Heights are above the steel deck that carries this cover; positions are from the robot's vertical axis.

- It closes the top of a round robot base and hides the neck that carries the body.
- Skirt below: top edge at radius 253, 21 up. It shifts up to 6 mm sideways when bumped.
- Body floor above: underside 61 up.
- Lidar: 50 mm across, 165 ahead, its top 56 up. It must see at least 200 degrees, with nothing higher than 30 in that field.
- Camera: 60 mm wide, 14 high and 12 deep, lens 228.5 ahead and 24 up. It looks upward at 45 degrees and needs a free view from 31 to 60 degrees above level.
- Four 20 mm pillars: 170 to each side, 70 ahead and 90 behind.
- Cable trunk: 174 left as seen from the front, 17 behind, in a 22 mm passage.
- Deck: four M4 nuts pressed in from below, 100 to each side, 140 ahead and 140 behind.
- Wiped daily. Lifted off upward once the body is off.
- 2,000 a year.

One ABS moulding does this, drawn straight up, with all openings along the pull. The top is a flat disc, 3 mm thick and 29 above the deck, that rounds down at the rim to 0.8 mm over the skirt. The skirt can slide beneath it.

A disc this wide would drum, so a ring and six spokes, 7 mm deep, stiffen its middle from below.

Pillars and cables are hidden by a collar, a wall 2.2 mm thick at its foot and, with its draft, 1.55 at its top, which ends 1 mm under the body floor. Its front runs straight across, 90 ahead of the axis and so behind the lidar, which keeps about 220 degrees of view.

Lidar and pillars have 3 mm of air all round. The camera looks out through a 62 × 15 slot, with the edge behind it bevelled from below to clear the leaning case.

Four wells reach down to the deck, so M4 screws clamp the cover there and their heads stay sunk.

CAD program (CadQuery, mm):

```python
"""Shoulder. z is the height above the ground, and the deck's top lies at z = 278; the front is toward -y, and +x is right as seen from the front."""

from math import sqrt
import cadquery as cq

WALL = 3
SEAM = 0.4
RIB_T = 1.8
RIB_H = 7
CLEAR = {3: 3.4, 3.5: 4.2, 4: 4.5, 5: 5.5, 6: 6.6}  # clearance holes by screw size
SKIRT_TOP = (253, 299)
SHOULDER_Z, SHOULDER_R = 307, 242
EYE_Y, EYE_SIZE = -229.5, (62, 15)
COLLAR_R, COLLAR_Y = 212, -90  # neck behind the lidar's field
TRAY_Z = 339
THICK = 3
DECK_Z = 275
DECK_TOP = DECK_Z + THICK
PILLAR_D = 20
NECK_X, NECK_YS = 170, (-70, 90)
SHOULDER_WELL = (100, 140)
LIDAR = (56, 56, 24)
LIDAR_Y = -165
CAMERA = (60, 14, 12)
LOOM_X = 174
LOOM_YS = (-45, 17)
SIDES = (1, -1)  # right, left

NECKS = [(s * NECK_X, y) for y in NECK_YS for s in SIDES]
TRUNK = (-LOOM_X, LOOM_YS[1])


def floor_ribs(z, way):
    """A ring and six spokes that stiffen a round cover"""
    tip = z + way * RIB_H
    ring = (
        cq.Workplane("XZ")
        .polyline([(60 + RIB_T / 2, z), (60 + RIB_T / 3, tip), (60 - RIB_T / 3, tip), (60 - RIB_T / 2, z)])
        .close()
        .revolve(360, (0, 0, 0), (0, 1, 0))
    )
    spokes = (
        cq.Workplane("XY", origin=(0, 0, z))
        .polarArray(110, 0, 360, 6)
        .rect(90, RIB_T)
        .extrude(way * RIB_H, taper=2)
    )
    return ring.union(spokes)


def collar(inset, taper):
    """The neck's outline, a circle cut off at the front with rounded corners, drawn up to the tray."""
    radius, front = COLLAR_R - inset, COLLAR_Y + inset
    x = sqrt(radius**2 - front**2)
    outline = (
        cq.Sketch()
        .arc((x, front), (0, radius), (-x, front))
        .close()
        .assemble()
        .vertices()
        .fillet(16 - inset)
    )
    return (
        cq.Workplane("XY", origin=(0, 0, SHOULDER_Z))
        .placeSketch(outline)
        .extrude(TRAY_Z - SHOULDER_Z - 1, taper=taper)
    )


def wells(z, d, length, draft=0):
    """Cylinders at the four screw wells; with draft they grow on their way up."""
    return (
        cq.Workplane("XY", origin=(0, 0, z))
        .rarray(2 * SHOULDER_WELL[0], 2 * SHOULDER_WELL[1], 2, 2)
        .circle(d / 2)
        .extrude(length, taper=-draft)
    )


r, z = SKIRT_TOP[0], SKIRT_TOP[1] + 2 * SEAM
under = (
    cq.Workplane("XZ")
    .moveTo(0, SHOULDER_Z - WALL)
    .lineTo(SHOULDER_R, SHOULDER_Z - WALL)
    .tangentArcPoint((r - WALL, z), relative=False)
    .lineTo(0, z)
    .close()
    .revolve(360, (0, 0, 0), (0, 1, 0))
)
part = (
    cq.Workplane("XZ")
    .moveTo(0, SHOULDER_Z)
    .lineTo(SHOULDER_R, SHOULDER_Z)
    .tangentArcPoint((r - 0.04, z + 2), relative=False)
    .lineTo(r, z)
    .lineTo(0, z)
    .close()
    .revolve(360, (0, 0, 0), (0, 1, 0))
    .cut(under)
    .union(floor_ribs(SHOULDER_Z - WALL, -1))
    .union(collar(0, 0.6).cut(collar(2.2, -0.6)))
)

# screw wells
part = (
    part.union(wells(DECK_TOP, 15, SHOULDER_Z - DECK_TOP - 1, 2))
    .cut(wells(DECK_TOP + 2, 11, 30, 2))
    .cut(wells(DECK_TOP, CLEAR[4], 3))
)

# openings for the eye, the lidar, the necks and the loom
top = cq.Workplane("XY", origin=(0, 0, SHOULDER_Z))
eye = top.center(0, EYE_Y).rect(*EYE_SIZE).extrude(-WALL).edges("|Z").fillet(1)
lidar = top.center(0, LIDAR_Y).circle(LIDAR[0] / 2).extrude(-WALL)
necks = top.pushPoints([*NECKS, TRUNK]).circle(PILLAR_D / 2 + 3).extrude(-WALL)
part = part.cut(eye).cut(lidar).cut(necks)

back, low = EYE_Y + EYE_SIZE[1] / 2, SHOULDER_Z - WALL  # the leaning camera passes under this bevel
bevel = (
    cq.Workplane("YZ")
    .polyline([(back - 1, low), (back + 2, low), (back - 1, SHOULDER_Z)])
    .close()
    .extrude(CAMERA[0] / 2 + SEAM, both=True)
)

result = part.cut(bevel)
```
